- Raises a toy's dart launcher by pushing up under it.
- Datum: the lever's axle, a fixed 2 mm steel pin; it is seen from the front.
- Drive: a 10-tooth pinion, module 0.5, profile shift +0.3, at 12.5 mm, level with the axle on the side away from the blade.
- The launcher's flat underside is 25.1 mm above the axle when level. It must rise at least to 46.9 mm (20°).
- When level, that underside reaches 45 mm from the axle on the lever's side.
- The gear case stops it in a slot whose edges lie 5.4 mm below the axle, and 11.5 mm past it on the other side.
- Room along the axle: 2.8 mm.
- Load: at most 0.11 N·m, where a clutch slips.
- Indoor toy, 100,000 a year.

Wheel and arm share one plane, only 2.8 mm deep, so they are one piece, 2.3 mm thick. A joint between them would have no room.

The pinion and its distance call for 40 teeth, with a shift of −0.3 to match. The blade ends in a round tip of 3.2 mm radius, 50 mm from the axle. Upright, it lifts the launcher to 50 + 3.2 = 53.2 mm, which is 25°. With the launcher level the tip stands 45 mm out, just under its edge, so a longer blade would miss it.

PA6 suits both the teeth and a tip that slides under the launcher, and bears knocks. The blade is easily strong enough: 2.2 N at the tip gives about 1 MPa where the blade leaves the wheel, 14 mm deep. That depth and the shallow dimple are not needed for the load.

The teeth are the weakest spot. At their pitch radius of 10 mm, 0.11 N·m is 11 N. On the tip of a single tooth, 1.05 mm high and 0.85 mm thick at its root, that gives 6 × 11 × 1.05 / (2.3 × 0.85²) = 42 MPa; moist PA6 yields at about 45 MPa. They hold, as a second pair of teeth shares the load when it is at the tip, but the clutch must not be set higher.

It is injection moulded, flat on its parting face.

CAD program (build123d, mm):

```python
"""Elevator lever. The last wheel of the elevator, with the blade that lifts the launcher.

Drawn from behind, about its axle; its front face lies on z = 0.
"""

import math
from build123d import *

DRAFT = 1
AXLE_D = 2
FINE = 0.5
WHEEL_Z = 40
SHIFT = 0.3
WHEEL_T = 2.3
BLADE = [(0, -5), (4.9, 9.2), (22, 10.4, 60), (38.4, 8.6, 40)]
BLADE_TIP = (50, -1.4)
BLADE_TIP_R = 3.2
BLADE_DIMPLE = (27, 2.6)
SUB = Mode.SUBTRACT


def polar(r, angle, centre=(0, 0)):
    return centre[0] + r * math.cos(math.radians(angle)), centre[1] + r * math.sin(math.radians(angle))


def set_in(points, inset):
    """For each corner, counterclockwise: its place when set in by inset, the point as given, the ways in and out, and the turn."""
    if sum(a[0] * b[1] - a[1] * b[0] for a, b in zip(points, points[1:] + points[:1])) < 0:
        points = points[::-1]
    corners = [Vector(p[0], p[1]) for p in points]
    for k, (corner, point) in enumerate(zip(corners, points)):
        come, go = (corner - corners[k - 1]).normalized(), (corners[(k + 1) % len(corners)] - corner).normalized()
        turn = math.atan2(come.cross(go).Z, come.dot(go))
        yield corner + Vector(0, 0, 1).cross(come + go).normalized() * (inset / math.cos(turn / 2)), point, come, go, turn


def outline(points, inset=0, least=0.3):
    """A face through corners (x, y) or (x, y, radius), set in by inset; no radius shrinks under least."""
    stops, edges = [], []
    for corner, point, come, go, turn in set_in(points, inset):
        left = Vector(0, 0, 1).cross(come + go).normalized()
        radius = max(point[2] - inset * math.copysign(1, turn), least) if len(point) > 2 else 0
        reach = radius * abs(math.tan(turn / 2))
        crown = corner + left * math.copysign(radius / math.cos(turn / 2) - radius, turn)
        stops.append((corner - come * reach, crown if radius else None, corner + go * reach))
    for (start, crown, end), (following, _, _) in zip(stops, stops[1:] + stops[:1]):
        edges += [Edge.make_three_point_arc(start, crown, end)] if crown is not None else []
        edges.append(Edge.make_line(end, following))
    return Face(Wire(edges))


def discs(points, d):
    return [Pos(*p) * Face(Wire.make_circle(d / 2)) for p in points]


def disc(d, at=(0, 0)):
    return discs([at], d)[0]


def merged(*faces):
    return faces[0].fuse(*faces[1:]).clean().faces()[0]


def prism(face, z0, z1, draft=DRAFT, on=Plane.XY):
    """The face extruded from z0 to z1, narrowing toward z1 by the draft."""
    solid = extrude(face, abs(z1 - z0), dir=(0, 0, 1), taper=draft, mode=Mode.PRIVATE).solid()
    return on.location * Pos(0, 0, z0) * (solid if z1 > z0 else solid.mirror(Plane.XY))


def pad(faces, z0, z1, draft=DRAFT, on=Plane.XY, mode=Mode.ADD):
    """Adds a drafted extrusion of each face to the piece being built."""
    add([prism(face, z0, z1, draft, on) for face in (faces if isinstance(faces, list) else [faces])], mode=mode)


def pocket(faces, mouth, floor, draft=DRAFT, on=Plane.XY):
    pad(faces, mouth, floor, draft, on, SUB)


def holes(points, d, z0, z1, on=Plane.XY):
    pocket(discs(points, d), z0, z1, 0, on)


def gear_face(module, teeth, shift=0.0, ring=False):
    """A 20 degree involute gear with a tooth on +X; for a ring, the room inside its teeth."""
    alpha, pitch = math.radians(20), module * teeth / 2
    base = pitch * math.cos(alpha)
    tip, root = pitch + module * (1.2 if ring else 0.9 + shift), pitch - module * (0.8 if ring else 1.2 - shift)
    thick = module * (math.pi / 2 + 2 * shift * math.tan(alpha) + (0.1 if ring else -0.1))
    involute = lambda a: math.tan(a) - a
    half = lambda r: math.degrees(thick / 2 / pitch + involute(alpha) - involute(math.acos(min(base / r, 1))))
    start = base if base > root + 0.05 else root
    flank = (start, start + 0.45 * (tip - start), tip)
    edges = []
    for k in range(teeth):
        mid, following = 360 * k / teeth, 360 * (k + 1) / teeth
        up, down = [polar(r, mid - half(r)) for r in flank], [polar(r, mid + half(r)) for r in reversed(flank)]
        gap = [down[-1], *([polar(root, mid + half(root)), polar(root, following - half(root))] if start > root else []), polar(start, following - half(start))]
        edges += [Edge.make_three_point_arc(*up), Edge.make_line(up[-1], down[0]), Edge.make_three_point_arc(*down),
                  *(Edge.make_line(a, b) for a, b in zip(gap, gap[1:]))]
    return Face(Wire(edges))


with BuildPart() as lever:
    tip = [polar(BLADE_TIP_R * 0.98, a, BLADE_TIP) for a in (64, -90)]
    pad(merged(gear_face(FINE, WHEEL_Z, -SHIFT), outline([*BLADE, *tip]), disc(2 * BLADE_TIP_R, BLADE_TIP)), 0, WHEEL_T, 0)
    holes([(0, 0)], AXLE_D + 0.12, 0, WHEEL_T)
    pocket(disc(5, BLADE_DIMPLE), 0, 0.3, 30)
    holes([BLADE_DIMPLE], 1.2, 0, 0.9)

result = lever.part
```
